A mower blade pushes onto this splined piece and is pulled off again by hand. From its rear end, the blade's hub has clips that close to 19 mm behind a square shoulder at 6.2 mm, and a spline for 15 ribs, 24.6 mm over the tips and 19.2 mm at the root, up to 29.5 mm; inside is a knurled brass core, 12 mm across to 26.5 mm with a 15.5 mm collar from 9.5 to 13 mm and a 3.8 mm nose to the front end. The blade brings 1 N m, 100 N of pull and, from a stone, 1,200 N sideways, in wet grass, and 20,000 are made a year.

Fifteen ribs and a clip shoulder are quick to mould and slow to cut, and the core is there to be moulded round. PA6-GF30 is tough enough for blows: 1,200 N spread over the spline's 21.9 mm mean width and 20.8 mm length is 2.6 MPa.

The ribs are 2 mm wide at the root and 1.7 mm at the tip. Their front ends are bevelled over 2.7 mm, so the hub finds its way on. The sides have only 0.5 degree of draft, so the root thickens by no more than 0.4 mm from the front end to the shoulder.

Behind the ribs a full disc, 2.5 mm thick, forms the shoulder. Its back is square for the clips, and the mould parts there. The neck behind it is under 17 mm across, which gives the clips room, and a 0.8 mm radius eases the corner. The grooves run out on the disc over a 1.5 mm ramp.

The model, in build123d:

```python
"""Coupler."""

import math
from build123d import *

COUPLER_L = 29.5
COUPLER_D, COUPLER_ROOT_D, NECK_D = 24.6, 19.2, 16.6
SHOULDER_Z, GROOVE_Z, GROOVE_RAMP = 6.2, 8.7, 1.5  # the shoulder is square behind, where the blade's clips catch
RIBS, RIB_TIP_W, RIB_ROOT_W, RIB_BEVEL, RIB_ANGLE = 15, 1.7, 2, 2.7, 9
COUPLER_DRAFT, NECK_DRAFT, NECK_R = 0.5, 3, 0.8
DIMPLES, DIMPLE_D, DIMPLE_PCD, DIMPLE_DEPTH, DIMPLE_ANGLE = 3, 1.6, 12.8, 1.2, 79
NOSE_D, NOSE_EDGE, WELL_D, WELL_DEPTH = 3.8, 0.4, 6.6, 1.6  # the insert's nose stands in a well
INSERT_D, INSERT_L, INSERT_EDGE = 12, 26.5, 1
INSERT_COLLAR_D, INSERT_COLLAR_FROM, INSERT_COLLAR_TO = 15.5, 9.5, 13
RECESS_DRAFT = 5
UP = (Align.CENTER, Align.CENTER, Align.MIN)


def tan(degrees):
    return math.tan(math.radians(degrees))


def corners(sketch, *points):
    """The sketch's vertices nearest to these points."""
    return [sketch.vertices().sort_by_distance((*p, 0))[0] for p in points]


def section(points, radii=None):
    """A half section (radius, z) to revolve about z; radii rounds the corners of those numbers."""
    with BuildSketch() as half:
        Polygon(*points, align=None)
        for k, radius in (radii or {}).items():
            fillet(corners(half, points[k]), radius)
    return Plane.XZ * half.sketch


def drafted(outline, z, height, angle, edge_r=0):
    """An outline at z, drawn up (or down) with draft, its far edges rounded."""
    with BuildPart() as solid:
        extrude(Pos(0, 0, z) * outline, abs(height), dir=(0, 0, math.copysign(1, height)))
        draft(solid.faces().filter_by(Axis.Z, reverse=True), Plane.XY.offset(z), math.copysign(angle, height))
        if edge_r:
            fillet(solid.edges().group_by(Axis.Z)[-1 if height > 0 else 0], edge_r)
    return solid.part


def insert_outline():
    """The insert's outside (radius, z), from its open end to its nose."""
    body, collar, nose = INSERT_D / 2, INSERT_COLLAR_D / 2, NOSE_D / 2
    return [(body, 0), (body, INSERT_COLLAR_FROM - (collar - body)), (collar, INSERT_COLLAR_FROM), (collar, INSERT_COLLAR_TO), (body, INSERT_COLLAR_TO + collar - body),
            (body, INSERT_L - INSERT_EDGE), (body - INSERT_EDGE, INSERT_L), (nose, INSERT_L), (nose, COUPLER_L - NOSE_EDGE), (nose - NOSE_EDGE, COUPLER_L)]


tip, root, lean = COUPLER_D / 2, COUPLER_ROOT_D / 2, tan(COUPLER_DRAFT)
rib_l = COUPLER_L - GROOVE_Z
outside = [(NECK_D / 2 - SHOULDER_Z * tan(NECK_DRAFT) / 2, 0), (NECK_D / 2 + SHOULDER_Z * tan(NECK_DRAFT) / 2, SHOULDER_Z), (tip, SHOULDER_Z),
           (tip - (COUPLER_L - RIB_BEVEL - SHOULDER_Z) * lean, COUPLER_L - RIB_BEVEL), (root, COUPLER_L)]
with BuildSketch() as spline:
    Circle(root + rib_l * lean)
    with PolarLocations(0, RIBS):
        foot, top = RIB_ROOT_W / 2 + rib_l * lean / 2, RIB_TIP_W / 2 + rib_l * lean / 2
        Polygon((root - 0.5, -foot), (tip + 0.5, -top), (tip + 0.5, top), (root - 0.5, foot), align=None)
with BuildPart() as coupler:
    add(drafted(spline.sketch, GROOVE_Z, rib_l, COUPLER_DRAFT))
    revolve(section([(0, 0), (tip + 1, 0), (tip + 1, GROOVE_Z), (tip, GROOVE_Z), (root, GROOVE_Z + GROOVE_RAMP), (0, GROOVE_Z + GROOVE_RAMP)]), Axis.Z)  # the shoulder, on which the grooves run out
    revolve(section([(0, 0), *outside[:-1], (root + 0.1, COUPLER_L), (0, COUPLER_L)], {1: NECK_R, 2: NECK_R}), Axis.Z, mode=Mode.INTERSECT)
    revolve(section([(0, 0), *insert_outline(), (0, COUPLER_L)]), Axis.Z, mode=Mode.SUBTRACT)
    with Locations((0, 0, COUPLER_L - WELL_DEPTH)):
        Cone(WELL_D / 2 - WELL_DEPTH * tan(RECESS_DRAFT), WELL_D / 2, WELL_DEPTH, align=UP, mode=Mode.SUBTRACT)
    with Locations((0, 0, COUPLER_L - DIMPLE_DEPTH)), PolarLocations(DIMPLE_PCD / 2, DIMPLES, DIMPLE_ANGLE - RIB_ANGLE):
        Cone(DIMPLE_D / 2 - DIMPLE_DEPTH * tan(RECESS_DRAFT), DIMPLE_D / 2, DIMPLE_DEPTH, align=UP, mode=Mode.SUBTRACT)

result = coupler.part
```
